- Joins a camera mount to a lens tube. Turning it by hand trims the camera's distance by 2 mm either way; the camera can also be centred on it.
- Datum: top face, on which the mount's 30 mm flange rests.
- Mount: a 25 mm spigot reaches 12 mm down. Three M3 x 8 cone-point screws, 120 degrees apart and 8.5 mm down, press in its 23 mm groove, whose lower side slopes out at 45 degrees from 8.5 mm down and stops their 0.7 mm flat tips 0.35 mm off the groove's floor. The mount must shift 0.5 mm in any direction.
- Lens tube, in mid-setting: a neck with its end 17 mm down, M28 x 0.5 for 9 mm, then 29.95 mm plain for 9.5 mm to a 40 mm shoulder 35.5 mm down.
- An M2.5 x 3 set screw locks the setting on the plain neck.
- Carries the camera and 100 N pressed on it.
- No screw may stick out. 3,000 a year.

In mid-setting the ring must stay clear of the tube's shoulder by more than its 2 mm of trim, so it is 33 mm long and leaves a 2.5 mm gap.

From below, the bore has three parts: 30 mm plain for 9 mm, which guides on the neck; M28 x 0.5; and 26 mm at the top, which gives the 25 mm spigot its 0.5 mm of shift. At full extension 5 mm of thread still carries the camera.

The top band is 42 mm across. With the mount centred, the cone screws end at 19.85 mm radius; at the full 0.5 mm of shift one reaches 20.35 mm. It would stand 0.35 mm out of a 40 mm band, but stays 0.65 mm below the surface of this one. The model shows only the screws' holes, not the screws. The lowest band, 38 mm across, has a 4 mm wall that hides the 3 mm set screw.

Between them a 12 mm band with 24 flutes 0.6 mm deep gives the fingers a hold. The ring is turned from 6061 aluminium, milled, drilled and anodised black.

The model, in FreeCAD:

```python
"""Adjusting ring. Its lower end is on z = 0; the brief's datum, the top face, is at z = 33."""

import FreeCAD as App
import Part
from FreeCAD import Vector

REST = None  # a length that takes what the other steps leave
EDGE = 0.3


def nut(thread, length, way=1):
    """A female thread that opens up (1) or down (-1), with room for the tool to run out."""
    d, pitch = thread
    return [(d - pitch, 1), (thread, length - 1)][::way]


# threads as (d, pitch)
M2_5 = (2.5, 0.45)
M3 = (3, 0.5)
M28F = (28, 0.5)
ADJUSTER_H = 33
FLUTES = 24
FLUTE_D = 4
FLUTE_DEPTH = 0.6
ADAPTER_D = 40
TOP_D = 42  # hides the cone screws even at the mount's full shift
NECK_D = 30
MOUNT_SCREWS = (0, 120, 240)
LOCK_TURN = -90
LOCK_BAND = 8
RIB_BAND = 12
MOUNT_SCREW_Z = -8.5
MOUNT_SPIGOT = 25
CENTRING = 0.5
# the steps of the outside and of the bore, from the bottom up, as (d or thread, length)
ADJUSTING_RING = ([(38, LOCK_BAND), (ADAPTER_D, RIB_BAND), (38, 1), (TOP_D, ADJUSTER_H - LOCK_BAND - RIB_BAND - 1)],
                  [(NECK_D, 9), *nut(M28F, 11, -1), (MOUNT_SPIGOT + 2 * CENTRING, REST)])


def sections(shape, way):
    """The steps of the outside (1) or the bore (-1) as (d, z from, z to, pitch)."""
    outside, inside = shape
    steps, z, out = outside if way > 0 else inside, 0, []
    rest = sum(s[1] for s in outside) - sum(s[1] or 0 for s in steps)
    for size, length in steps:
        d, pitch = size if isinstance(size, tuple) else (size, 0)
        top = z + (length or rest)
        out.append((d, z, top, pitch))
        z = top
    return out


def flank(shape, way):
    """The corners (r, z) of the outside (1) or the bore (-1), with the edges broken."""
    steps, points = sections(shape, way), []
    for k, (d, z0, z1, pitch) in enumerate(steps):
        edge = 0 if pitch else min(EDGE, (z1 - z0) / 5)
        low = edge if k == 0 or way * (d - steps[k - 1][0]) > 2 * edge else 0
        high = edge if k == len(steps) - 1 or way * (d - steps[k + 1][0]) > 2 * edge else 0
        points += [(d / 2 - way * low, z0), (d / 2, z0 + low), (d / 2, z1 - high), (d / 2 - way * high, z1)]
    return list(dict.fromkeys(points))


def turned(shape):
    profile = flank(shape, 1) + flank(shape, -1)[::-1]
    wire = Part.makePolygon([Vector(r, 0, z) for r, z in profile + profile[:1]])
    return Part.Face(wire).revolve(Vector(0, 0, 0), Vector(0, 0, 1), 360)


def radial(d, depth, z, angle=0):
    """A drill into the barrel from outside, pointing at the axis."""
    drill = Part.makeCylinder(d / 2, depth, Vector(TOP_D / 2, 0, z), Vector(-1, 0, 0))
    drill.rotate(Vector(0, 0, 0), Vector(0, 0, 1), angle)
    return drill


flutes = []
for k in range(FLUTES):
    flute = Part.makeCylinder(FLUTE_D / 2, LOCK_BAND + RIB_BAND + 0.5,
                              Vector((ADAPTER_D + FLUTE_D) / 2 - FLUTE_DEPTH, 0, 0))
    flute.rotate(Vector(0, 0, 0), Vector(0, 0, 1), k * 360 / FLUTES)
    flutes.append(flute)

ring = turned(ADJUSTING_RING).cut(flutes)
for a in MOUNT_SCREWS:
    ring = ring.cut(radial(M3[0], 9, ADJUSTER_H + MOUNT_SCREW_Z, a))
ring = ring.cut(radial(M2_5[0], 7, LOCK_BAND / 2, LOCK_TURN))

result = ring
Part.show(result)
```
